The roof of a robot's housing carries its swing joint and is lifted off for service. It has to come back to the same place. Three posts like the one wanted here locate it; other posts nearby carry the screws that hold it down.

Datum: the top face of the floor plate.

- Floor: 3 mm steel with a 3.4 mm hole. An M3 x 10 screw comes up through it.
- Roof: 3 mm steel, its underside at 117 mm, with a 4.2 mm hole over the post.
- Nothing may stand above the roof here.
- No screw or tool may be needed at this post to remove the roof.
- Sideways load 3 N at the roof, with less than 0.1 mm of give.

The yearly need is 30, for indoor use.

A plain spigot does the locating. The roof drops over it and lifts off without a tool. The spigot is 4 mm across in a 4.2 mm hole, so the roof returns to within 0.1 mm of centre at each post. It is 3 mm high, as thick as the roof, and ends flush. A 0.5 mm chamfer leads the hole on. The foot's screw has 0.2 mm of play to each side in the floor, more than the spigot has in the roof, so the three posts are tightened with the roof in place.

Below it the post is 10 mm across and 117 mm to the shoulder that carries the roof. That shoulder is 2.5 mm wide all round, inside its chamfer. No screw clamps the top, so I count on the foot alone: 3 N then moves the top by 3 × 117³ / (3 × 69,000 × 491) = 0.05 mm.

It is turned from 6061 aluminium bar, spigot and shoulder together, so the two are square to each other. The foot has 9 mm of M3 thread, of which the screw uses 7.

CAD program (FreeCAD, mm):

```python
"""Pilot pillar. Its spigot locates the top plate and ends flush with it."""

import FreeCAD as App
import Part
from FreeCAD import Vector

PITCH = {2: 0.4, 3: 0.5, 4: 0.7, 5: 0.8, 8: 1.25}  # ISO 261 coarse threads
TAP_RUNOUT = 4  # pitches drilled beyond a blind thread
DRILL_POINT = 0.3  # height of a drill's point, per diameter
LEAD_IN = 0.5  # chamfer on shaft ends, spigots and bores
PLATE_T = 3
PILLAR_L = 117
PILLAR_D = 10
PILLAR_TAP = 9
PILLAR_PILOT = 4  # diameter of the spigot


def blind_tap(d, depth):
    """Blind tapped hole that enters at z = 0 and runs up."""
    core, floor = d - PITCH[d], depth + TAP_RUNOUT * PITCH[d]
    thread = Part.makeCylinder(d / 2, depth)
    drill = Part.makeCylinder(core / 2, floor - depth, Vector(0, 0, depth))
    point = Part.makeCone(core / 2, 0, DRILL_POINT * core, Vector(0, 0, floor))
    return thread.multiFuse([drill, point])


pillar = Part.makeCylinder(PILLAR_D / 2, PILLAR_L)
pillar = pillar.makeChamfer(LEAD_IN, [e for e in pillar.Edges if isinstance(e.Curve, Part.Circle)])

spigot = Part.makeCylinder(PILLAR_PILOT / 2, PLATE_T, Vector(0, 0, PILLAR_L))
top = [e for e in spigot.Edges if e.CenterOfMass.z > PILLAR_L + PLATE_T - 0.01]
spigot = spigot.makeChamfer(LEAD_IN, top)

pillar = pillar.fuse(spigot).removeSplitter()
pillar = pillar.cut(blind_tap(3, PILLAR_TAP))

result = pillar
Part.show(result)
```
